A 1 W LED on a 20 mm star board sits in front of a printed plastic housing that must not get a hot spot. This piece goes between them, 100 a year. Take the lamp's axis as origin. The lamp's cover leaves a room 51.4 × 31.2 mm, less two screw bosses that fill opposite corners beyond x 14.7, y 6.7 and beyond x −14.7, y −6.7. Two M2 screws at y ±9.3 pass through star and piece into the housing. The lamp's lead comes out of the housing between x −25.7 and −21, y 5 and 11. The cover's front is 16 mm from the housing, and the lens, 12.4 mm high on the 1.6 mm star, should stand 1 mm out of it.

The lens sets the thickness: 16 + 1 − 12.4 − 1.6 = 3 mm. That's a stock aluminium sheet and ample to carry 1 W sideways.

For the least heat per area on the plastic, the plate fills the cover's room with 0.5 mm to spare: 50.4 × 30.2 mm, with two opposite corners cut out for the bosses. That leaves about 1,260 mm², against 350 mm² under the star alone, so the plastic sees less than a third of the heat flow per area.

A notch 7 mm high, open at the left edge, lets the lead out of the housing, and its corners are rounded to spare the insulation. The two holes are 3.2 mm, loose on the M2 screws, which clamp star and plate together against the housing. It's a flat laser-cut piece, deburred so that the star lies flat, with no bends or threads.

The part in CadQuery (millimetres):

```python
"""Lamp heat spreader."""

import cadquery as cq

SLIDE = 0.4
WALL = 2.4
PLATE_T = 3.04  # aluminium sheet
NOSE_W = 43
CHANNEL_MOUTH = (5, 11)
LAMP_X = 50
LAMP_H = 36
LAMP_W = 2 * (LAMP_X - NOSE_W / 2 - SLIDE)
LAMP_SCREWS = [(s * 18.4, s * 10.4) for s in (-1, 1)]
STAR_SCREW_Z = 9.3
LAMP_BOSS, LAMP_LEAD_X = 3.7, -23


def lamp_room(play):
    """The inside of a lamp cover, with a screw boss in two corners."""
    w, h = LAMP_W / 2 - WALL - play, LAMP_H / 2 - WALL - play
    x, z = (v - LAMP_BOSS - play for v in LAMP_SCREWS[1])
    side = [(w, -h), (w, z), (x, z), (x, h)]
    return side + [(-u, -v) for u, v in side]


lead_notch = (
    cq.Workplane("XY")
    .box(12, 7, PLATE_T, centered=(True, True, False))
    .edges("|Z")
    .fillet(1.5)
    .translate((LAMP_LEAD_X - 2, sum(CHANNEL_MOUTH) / 2 - 1, 0))
)

plate = (
    cq.Workplane("XY")
    .polyline(lamp_room(0.5))
    .close()
    .extrude(PLATE_T)
    .edges("|Z")
    .fillet(1.5)
    .cut(lead_notch)
    .faces(">Z")
    .workplane(origin=(0, 0, 0))
    .pushPoints([(0, -STAR_SCREW_Z), (0, STAR_SCREW_Z)])
    .hole(3.2)
)

result = plate
```
